Design the short cross arm that holds up the deck's side strip on a 5 t transfer cart. It spans between two parallel members: the main girder's outer face, 475 mm from the cart's centre line, and the back of the side beam, at 937.5 mm. The side beam is 120 mm deep and its top is level with the arm's. So is the top of the girder, a box section whose long edges are rounded to a radius of 16 mm. The deck plate lies on both and is stitched to the arm from below. Under some of the arms, rails for a control box are welded on, 120 mm below the deck.

Worst load: one foot of a 5 t load on four feet, 12.3 kN, standing at the outer end. Don't count on the side beam's help. Indoor use. Twelve per cart makes 720 a year.

With 720 a year and two parallel faces to join, this should be one saw cut from a stock section. An S235 channel, 120 x 50 x 8 mm, matches the side beam's depth, so top and bottom come out level for deck and rails without packing. The length is 937.5 - 475 = 462.5 mm, with square ends.

As a pure cantilever it carries 12.3 x 0.4625 = 5.7 kN m at the girder. The section modulus is 54 cm³, so the stress is 105 MPa, less than half of yield even though the side beam's support is left out. That needs the whole section joined to the girder, and the square end alone would miss this: over the girder's rounded edge the top flange, which takes the tension, stops 2 mm short at its underside and 16 mm at its top. So before the deck goes on, this gap is filled from above with a butt weld of the flange's full 8 mm, ground flush so that the deck lies flat. The arm itself keeps its plain square cut.

A channel is loaded beside its shear centre and wants to twist, but its top flange is stitched to the deck, which holds it. The open side also leaves both flanges and the web within reach of the welding torch. There are no holes.

CAD program (build123d, mm):

```python
"""Outrigger. It is drawn along Z, with its middle at z = 0; X runs through its depth, and the web's back is at y = 0."""

from build123d import *

SHEET = 2.5
DECK_W = 2000
LIP = 10  # the deck beyond the skirts
CHANNEL_H, CHANNEL_W, WALL = 120, 50, 8
INSET = LIP + SHEET
FRAME_X = DECK_W / 2 - INSET  # tips of the side beams' flanges
BACK_X = FRAME_X - CHANNEL_W
GIRDER_X = 400
GIRDER_W = 150
GIRDER_OUT = GIRDER_X + GIRDER_W / 2
length = BACK_X - GIRDER_OUT  # cut square; a full butt weld fills the gap between top flange and the girder's rounded edge

with BuildPart() as beam:
    with BuildSketch():
        Rectangle(CHANNEL_H, CHANNEL_W, align=(Align.CENTER, Align.MIN))
        with Locations((0, WALL)):
            Rectangle(CHANNEL_H - 2 * WALL, CHANNEL_W, align=(Align.CENTER, Align.MIN), mode=Mode.SUBTRACT)
    extrude(amount=length / 2, both=True)

result = beam.part
```
